The electrical bay of an oven is closed by a flush side cover. Behind the upper edge of its opening, this part gives the cover a seat and something for its screw and latches to hold on.

The datum is the middle of the opening's upper edge, on the inside of the cabinet's skin.

- The opening is 581 wide. The cover is as thick as the skin, so its back lies in the datum plane, with a gap of 1 round its edge that must not lead to live parts.
- An M4 screw comes through the cover 13 below the datum.
- Two latch bolts rise behind the part, 133 to either side. Their front faces run 1.5 behind the cover's back. Shut, their tips are 16 below the datum; drawn, 24 below.
- The skin bends into the roof from 17 above.
- Strips along the opening's sides end 23 below.
- The cover stands on its lower edge; a hand may pull it outward with 100 N.

600 are needed yearly.

The latches fix the thickness: their bolts run 1.5 mm behind the cover, so a 1.5 mm strip fills that space and the cover can't rattle. It is DC01, laser cut flat, and measures 601 × 36.

Its lower edge lies 22 mm below the datum. A shut bolt then overlaps it by 6 mm, and a drawn one clears it by 2. That edge also stops 1 mm short of the side strips.

Upward the strip laps the skin by 14 mm, which is room for welds and still 3 mm short of the roof's bend. At each end it laps by 10. The 1 mm gap round the cover's top therefore leads onto metal and not into the bay.

In 1.5 mm of sheet an M4 screw would find only two turns of thread. A 5.4 mm hole takes a clinch nut for it, in the middle and 9 mm above the lower edge, so that 6.3 mm of sheet is left below the hole.

CAD program (build123d, mm):

```python
"""Cover lintel.

The origin is the middle of the face that lies on the skin, 4 below the datum; y points up and z into the cabinet.
"""

from build123d import *

CUT = Mode.SUBTRACT
CLINCH_HOLE = 5.4
SHEET = 1.5
HATCH_W = 581
LEDGE_LAP = 10
LINTEL_H = 36
LINTEL_Z = 714
HATCH_SCREW_Z = 723


def rounds(d, z0, z1, at=((0, 0),), plane=Plane.XY, mode=Mode.ADD):
    """Cylinders that stand square on a plane, from z0 to z1 above it."""
    with Locations(*[plane.location * Pos(u, v, (z0 + z1) / 2) for u, v in at]):
        Cylinder(d / 2, abs(z1 - z0), mode=mode)


def holes(d, z0, z1, at=((0, 0),), plane=Plane.XY):
    rounds(d, z0, z1, at, plane, CUT)


def panel(w, h, r, plane=Plane.XY, at=(0, 0), band=0):
    """A rectangle with round corners; with band, a frame of that width inside it."""
    with BuildSketch(plane) as sketch:
        with Locations(at):
            RectangleRounded(w, h, r)
            if band:
                RectangleRounded(w - 2 * band, h - 2 * band, max(r - band, 0.5), mode=CUT)
    return sketch.sketch


w = HATCH_W + 2 * LEDGE_LAP
h = LINTEL_H
t = SHEET
r = 1
hole = CLINCH_HOLE
at = [(0, HATCH_SCREW_Z - LINTEL_Z - LINTEL_H / 2)]

with BuildPart() as part:
    extrude(panel(w, h, r), t)
    if hole:
        holes(hole, 0, t, at)

result = part.part
```
